On a small quadcopter's flight board sits a barometer that senses height, and the wash of the rotors through the vented body would upset its reading, so it needs a cover that passes slow changes of pressure but stops draughts. Directly above it, 4.6 mm over the flight board's top face, hangs the rear end of a video board that is screwed down only at its front and wants a soft support at the same place; 100,000 covers are needed a year.

Open-cell foam does both jobs: it breathes, breaks up a draught and carries a light board softly.

I make it 5 mm thick for the 4.6 mm gap. It is squeezed by 0.4 mm, about 8%, which keeps it touching the video board. Over the sensor, which stands about 0.9 mm high, it is squeezed by 1.3 mm, about 26%. A soft grade pushes back with some 4 kPa there, which on the sensor's 5 mm² or so is only 0.02 N.

It is 5 mm square with 1 mm corner radii, a plain outline that a steel-rule die cuts from strip. Adhesive lies only along two edges, so none covers the sensor and air can still reach it.

CAD program (CadQuery, mm):

```python
"""Barometer foam. Open-cell, with adhesive only along two edges, so that the sensor under it breathes but feels no draught; the video board's rear end rests on it"""

import cadquery as cq

BARO_FOAM = 5
BARO_FOAM_T = 5
FOAM_CORNER = 1
width = BARO_FOAM
length = BARO_FOAM
thickness = BARO_FOAM_T

result = (
    cq.Workplane("XY")
    .rect(width, length)
    .extrude(thickness)
    .edges("|Z")
    .fillet(FOAM_CORNER)
)
```
